We load the rollers of a crossed roller bearing through a hole in its inner ring. Design the piece that closes this hole and completes the raceway.

Measured from the bearing axis, the ring runs from 11.25 to 14.5 mm radius. The hole is radial, 2.5 mm across, and centred on the groove. The groove is a 90° V whose flanks would meet at 13.58 mm radius. A 1 mm spring pin, parallel to the bearing axis at 12.4 mm radius, crosses the hole and locks your piece for good. Nothing may stand proud in the ring's bore.

Rollers of 1.5 × 1.4 mm pass over it under load, up to 144 N on the worst one, in grease at up to 70 °C. The ring is hardened bearing steel, and the workshop can grind the two together. 1,500 a year.

A step between plug and ring would strike every roller that passes, so the flanks can't be finished separately. The plug is turned from 100Cr6, like its ring, grooved with stock left on, drilled, hardened and ground to 2.49 mm. It is then pinned in its ring and its flanks are ground flush with the raceway. From then on the two are a pair.

The 0.01 mm of play in the hole lets it slide in, while the pin fixes its angle and depth. Its back stops at 11.3 mm radius, 0.05 mm short of the bore.

At the groove's apex a straight relief runs across the plug, down to 13.4 mm radius, so the grinding wheel's corner cuts air. It leaves 0.5 mm of steel in front of the pin hole, and 0.6 mm remains behind.

The part in CadQuery (millimetres):

```python
"""Loading plug. Its flanks are ground while it is pinned in its ring, so the raceway runs across it without a step; the two stay a pair.

A long pin that can be drawn holds it until the bearing runs true, and then the spring pin shuts it for life.

The origin lies on the bearing axis, 3.7 mm below the middle of the groove; the plug points along x."""

from math import radians, sqrt, tan
import cadquery as cq

SHORT_LEAD_IN = 0.2
RACE_D = 29.3
RACE_Z = 3.7
ROLLER_D = 1.5
RACE_PLAY = 0.01
VEE = (ROLLER_D + RACE_PLAY) / sqrt(2)
RELIEF_W = 0.5
INNER_D = 29.0
PLUG_HOLE_D = 2.5
PLUG_D = PLUG_HOLE_D - 0.01
PLUG_BACK = 11.3
PLUG_RELIEF_ANGLE = 60
PLUG_RELIEF = RACE_D / 2 - VEE + RELIEF_W / 2 * (1 - 1 / tan(radians(PLUG_RELIEF_ANGLE / 2)))
PIN_D = 1.0
PIN_R = 12.4

apex = RACE_D / 2 - VEE
foot = apex + RELIEF_W / 2

vee = (
    cq.Workplane("XZ")
    .polyline([(apex, RACE_Z), (apex + PLUG_D, RACE_Z - PLUG_D), (apex + PLUG_D, RACE_Z + PLUG_D)])
    .close()
    .revolve(360, (0, 0, 0), (0, 1, 0))
)
relief = (
    cq.Workplane("XZ")
    .polyline([(PLUG_RELIEF, RACE_Z), (foot, RACE_Z - RELIEF_W / 2), (foot, RACE_Z + RELIEF_W / 2)])
    .close()
    .extrude(PLUG_D, both=True)
)
pin_hole = cq.Workplane("XY", origin=(PIN_R, 0, RACE_Z)).circle(PIN_D / 2).extrude(PLUG_D, both=True)

plug = (
    cq.Workplane("YZ", origin=(PLUG_BACK, 0, RACE_Z))
    .circle(PLUG_D / 2)
    .extrude(INNER_D / 2 - PLUG_BACK)
    .faces(">X")
    .edges()
    .chamfer(SHORT_LEAD_IN)
    .cut(vee)
    .cut(relief)
    .cut(pin_hole)
)

result = plug
```
